Standing staff in gloves operate a delivery robot at this housing on its top shelf. With x forward from the robot's centre and z from the shelf, the shelf ends at x = 380 mm; M5 screws come up at x = 230 and 330, y = ±97, and cables at (290, ±72). It holds a 7 inch touchscreen (body 175 x 110 x 12, visible part 155 x 87), a 110 x 50 window for a camera that looks forward from z = 121, two 16 mm push buttons, a 40 mm loudspeaker, an aerial with a 6 mm thread, and an emergency stop for a 22.3 mm hole with a 40 mm head. A flat, removable cover closes the back, with its inner face at x = 202.5, by M3 screws at y = ±97, z = 40 and 125. It may rise 200 mm, is wiped with alcohol, and gets hard slaps on the stop. 200 a year.

Slaps and alcohol call for metal, and 200 a year doesn't pay for a mould, so the hood is one sheet of 1.5 mm 304, laser cut, bent, welded beside the top, brushed and passivated.

Screen and window set the slope's length. One above the other they reach 176 mm up the face, so a face at 51 degrees and 150 mm high, 193 mm along the slope, holds both, with a button on each side of the window. Behind it remains a top 55 mm deep, enough for the stop's 40 mm head.

The width is 220 mm. The two slanted edges have a 5 mm inside radius, which is kind to gloves and easy to wipe. Flanges 22 mm wide turn in at the foot and the back and carry clinch nuts, so no screw shows in front. They are bent first, then the top, and the sides last.

Bending alone doesn't make the hood fit for gloves, alcohol and slaps. It leaves the top hanging on its front bend, with a 0.2 mm slit along each side, a hole of about 6 x 7 mm with raw edges at each end of that bend, and one of about 3 x 4 mm at the rear end of each slit. So both slits and all four holes are TIG welded shut, with copper held behind them, and ground flush before the hood is brushed. At the foot, the front corners end 3 to 7 mm above the shelf and the rear ones 3 to 8 mm. A file breaks the raw edges of all four by 0.2 mm, and those of the ground corners at the top.

The loudspeaker sits behind 21 holes of 2.8 mm in the right side.

The model, in FreeCAD:

```python
"""Console hood."""

import math

import FreeCAD as App
import Part
from FreeCAD import Vector

EDGE_BREAK, EDGE_OPEN = 0.2, 30  # the break on its cut edges, and the length up to which edges of the outline are drawn as cut; a file breaks those at the foot's corners
SQUARE_HOLES = (3, 9.5)  # holes of these sizes take screws, dowels and clinch parts, and keep their edge
CONSOLE_BACK, CONSOLE_FOOT, CONSOLE_W, CONSOLE_SLOPE = 201, 378, 220, 51
CONSOLE_H, CONSOLE_T, CONSOLE_FLANGE = 150, 1.5, 22
CONSOLE_EDGE_R = 5  # inside the two slanted edges
GRILLE_AT, GRILLE_HOLE, GRILLE_RINGS = (237, 88), 2.8, ((0, 1), (6.3, 6), (12.5, 14))  # rings: radius, holes
SCREEN_OPENING = (155, 87)
SCREEN_UP = 69
WINDOW_OPENING = (98, 40)
WINDOW_UP = 151
CONSOLE_FEET = [(x, side * 97) for x in (230, 330) for side in (-1, 1)]
CONSOLE_BACK_SCREWS = [(side * 97, z) for side in (-1, 1) for z in (40, 125)]
CONSOLE_STOP, CONSOLE_AERIAL = (228, 70), (228, -70)  # on the console's top
BUTTON_D = 16
BUTTON_SPOTS = [(side * 80, WINDOW_UP) for side in (-1, 1)]
SIN, COS = math.sin(math.radians(CONSOLE_SLOPE)), math.cos(math.radians(CONSOLE_SLOPE))
FACE_UP, FACE_OUT = Vector(-COS, 0, SIN), Vector(SIN, 0, COS)  # up the console's face, and square out of it
FACE = App.Placement(Vector(CONSOLE_FOOT, 0, 0), App.Rotation(Vector(0, 1, 0), FACE_UP, FACE_OUT, "ZXY"))
STOP_HOLE = 22.3  # IEC 60947-5-1 panel hole
CLINCH = {3: (4.2, 6.3, 1.5), 4: (5.4, 7.9, 2), 5: (6.4, 8.7, 2), 6: (8.7, 11, 4), 8: (10.5, 12.7, 5.5)}  # hole, body, high
UP = Vector(0, 0, 1)
FORE = Vector(1, 0, 0)


def folded(points, t, r):
    """The section of a bent sheet t thick: its middle line runs through the three points, and its bend has the inner radius r."""
    a, b, c = points
    u, v = (a - b).normalize(), (c - b).normalize()
    inward = (u + v).normalize()
    half_angle, middle = u.getAngle(v) / 2, r + t / 2
    centre = b + inward * (middle / math.sin(half_angle))
    n1 = (b + u * (middle / math.tan(half_angle)) - centre).normalize()
    n2 = (b + v * (middle / math.tan(half_angle)) - centre).normalize()
    inner = [a - n1 * (t / 2), centre + n1 * r, centre - inward * r, centre + n2 * r, c - n2 * (t / 2)]
    outer = [a + n1 * (t / 2), centre + n1 * (r + t), centre - inward * (r + t), centre + n2 * (r + t), c + n2 * (t / 2)]
    curves = [
        Part.LineSegment(inner[0], inner[1]),
        Part.Arc(inner[1], inner[2], inner[3]),
        Part.LineSegment(inner[3], inner[4]),
        Part.LineSegment(inner[4], outer[4]),
        Part.LineSegment(outer[4], outer[3]),
        Part.Arc(outer[3], outer[2], outer[1]),
        Part.LineSegment(outer[1], outer[0]),
        Part.LineSegment(outer[0], inner[0]),
    ]
    return Part.Face(Part.Wire([curve.toShape() for curve in curves]))


def deburred(blank, t, shortest=EDGE_OPEN, closed=()):
    """A sheet t thick with the edges of its outline and its openings broken on both sides, but for those that lie in a closed seam."""
    holes = [wire for face in blank.Faces for wire in face.Wires if not wire.isSame(face.OuterWire)]
    openings = [edge for wire in holes if not SQUARE_HOLES[0] < wire.Length / math.pi < SQUARE_HOLES[1] for edge in wire.Edges]
    inner = [*closed, *(edge for wire in holes for edge in wire.Edges)]
    rims = [face for face in blank.Faces if isinstance(face.Surface, Part.Plane) and 2 * face.Area < t * face.OuterWire.Length]
    outline = [edge for rim in rims for edge in rim.Edges if edge.Length > shortest and not any(edge.isSame(other) for other in inner)]
    return blank.makeChamfer(EDGE_BREAK, outline + openings)


def drills(d, where, direction):
    """Round holes of diameter d through the sheet, from each spot along the direction."""
    return [Part.makeCylinder(d / 2, CONSOLE_T, spot, direction) for spot in where]


def on_slope(up, inward=0, y=0):
    """The point that lies up the console's face and inward of it."""
    return FACE.multVec(Vector(y, up, -inward))


def upright(points, y, depth):
    """A prism on a polygon of x and z, from y on."""
    corners = [Vector(x, y, z) for x, z in points]
    return Part.Face(Part.makePolygon(corners + corners[:1])).extrude(Vector(0, depth, 0))


def quarter_round(side, r, up, length):
    """A quarter of a rod of radius r about the axis of a slanted edge."""
    edge = CONSOLE_EDGE_R + CONSOLE_T
    centre, out = on_slope(up, edge, side * (CONSOLE_W / 2 - edge)), Vector(0, side, 0)
    a, b = centre + out * r, centre + FACE_OUT * r
    middle = centre + (out + FACE_OUT).normalize() * r
    curves = [Part.LineSegment(centre, a), Part.Arc(a, middle, b), Part.LineSegment(b, centre)]
    return Part.Face(Part.Wire([curve.toShape() for curve in curves])).extrude(FACE_UP * length)


def console_hood_as_cut():
    """Face, top and sides in one sheet, with flanges for the shelf and the back."""
    t, edge, half, tan = CONSOLE_T, CONSOLE_EDGE_R + CONSOLE_T, CONSOLE_W / 2, SIN / COS
    start, end = (2 * t + edge * COS) / SIN, CONSOLE_H / SIN - 2 * t  # of the slanted edges
    width = half - edge
    foot = on_slope(t / tan + 0.2, t / 2, -width)
    ridge, back = on_slope((CONSOLE_H - t / 2 + t / 2 * COS) / SIN, t / 2, -width), CONSOLE_BACK + t
    sheet = folded([foot, ridge, Vector(CONSOLE_BACK, -width, ridge.z)], t, t).extrude(Vector(0, 2 * width, 0))

    # the top widens to the sides
    top_w = CONSOLE_W - 2 * t - 0.4
    parts = [Part.makeBox(ridge.x - CONSOLE_BACK - 5, top_w, t, Vector(CONSOLE_BACK, -top_w / 2, CONSOLE_H - t))]
    for side in (-1, 1):
        bend = quarter_round(side, edge, start, end - start)
        parts.append(bend.cut(quarter_round(side, CONSOLE_EDGE_R, start, end - start)))
        low, top = on_slope(start, edge), on_slope(end, edge)
        outline = [(back + 2 * t, 2 * t), (low.x, low.z), (top.x, top.z), (top.x - 4, CONSOLE_H), (back + 2 * t, CONSOLE_H)]
        parts.append(upright(outline, side * half, -side * t))
        lip, wall = side * (half - CONSOLE_FLANGE), side * (half - t / 2)
        x, z = back + 8, 8
        shelf_flange = folded([Vector(x, lip, t / 2), Vector(x, wall, t / 2), Vector(x, wall, 10)], t, t)
        parts.append(shelf_flange.extrude(FORE * 140))
        back_flange = folded([Vector(back + t / 2, lip, z), Vector(back + t / 2, wall, z), Vector(back + 10, wall, z)], t, t)
        parts.append(back_flange.extrude(UP * (CONSOLE_H - 12)))
    hood = sheet.multiFuse(parts).removeSplitter()

    cuts = []
    for (w, h), up in ((SCREEN_OPENING, SCREEN_UP), (WINDOW_OPENING, WINDOW_UP)):
        opening = Part.makeBox(w, h, t, Vector(-w / 2, up - h / 2, -t))
        corners = [e for e in opening.Edges if abs(e.Vertexes[0].Z - e.Vertexes[1].Z) > t / 2]
        cuts.append(opening.makeFillet(3, corners).transformed(FACE.toMatrix()))
    cuts += drills(BUTTON_D + 0.2, [on_slope(up, 0, y) for y, up in BUTTON_SPOTS], FACE_OUT * -1)
    for radius, count in GRILLE_RINGS:  # speaker grille
        angles = [2 * math.pi * i / count for i in range(count)]
        spots = [Vector(GRILLE_AT[0] + radius * math.cos(a), -half, GRILLE_AT[1] + radius * math.sin(a)) for a in angles]
        cuts += drills(GRILLE_HOLE, spots, Vector(0, 1, 0))
    cuts += drills(STOP_HOLE, [Vector(*CONSOLE_STOP, CONSOLE_H)], UP * -1)
    cuts += drills(6.5, [Vector(*CONSOLE_AERIAL, CONSOLE_H)], UP * -1)
    cuts += drills(CLINCH[5][0], [Vector(x, y, 0) for x, y in CONSOLE_FEET], UP)
    cuts += drills(CLINCH[3][0], [Vector(back, y, z) for y, z in CONSOLE_BACK_SCREWS], FORE)
    return hood.cut(cuts)


def upper_corners(r, top):
    """Two rounds of radius r that carry the slanted edges on, from where their bends end to the height top."""
    edge = CONSOLE_EDGE_R + CONSOLE_T
    end, ridge, knee = CONSOLE_H / SIN - 2 * CONSOLE_T, on_slope(top / SIN), on_slope(top / SIN - 1)
    left, right = [quarter_round(side, r, end, 2 * edge) for side in (-1, 1)]
    # ground off level with the top, and along the round of its front bend
    outline = [(CONSOLE_BACK, top), (ridge.x - 1, top), (knee.x, knee.z), (CONSOLE_FOOT, knee.z), (CONSOLE_FOOT, 2 * top), (CONSOLE_BACK, 2 * top)]
    return left.fuse(right).cut(upright(outline, -CONSOLE_W, 2 * CONSOLE_W))


def top_welds():
    """The weld metal that closes the slits beside the top and the holes at their ends, ground flush."""
    t, half, back = CONSOLE_T, CONSOLE_W / 2, CONSOLE_BACK + CONSOLE_T
    corners = upper_corners(CONSOLE_EDGE_R + t - 0.05, CONSOLE_H)  # a hair inside the sheet's own round
    corners = corners.cut(upper_corners(CONSOLE_EDGE_R - 0.05, CONSOLE_H - t))
    fills = []
    for side in (-1, 1):
        wall, z = side * (half - t / 2), CONSOLE_H - 4
        fills.append(Part.makeBox(46, t, t, Vector(back + 2, side * (half - t) - t / 2, CONSOLE_H - t)))  # the slit
        rear = folded([Vector(back + t / 2, wall - 3 * side, z), Vector(back + t / 2, wall, z), Vector(back + t / 2 + 3, wall, z)], t, t)
        fills.append(rear.extrude(UP * 4))  # over the end of the back flange
    return corners.multiFuse(fills).removeSplitter()


hood = console_hood_as_cut()
under_top = [
    edge for edge in hood.Edges
    if isinstance(edge.Curve, Part.Line)
    and abs(edge.Curve.Direction.x) > 0.9999
    and CONSOLE_H - 2 * CONSOLE_T < edge.CenterOfMass.z < CONSOLE_H - CONSOLE_T / 2
]

welded = deburred(hood, CONSOLE_T, closed=under_top).fuse(top_welds())

result = welded.removeSplitter()
Part.show(result)
```
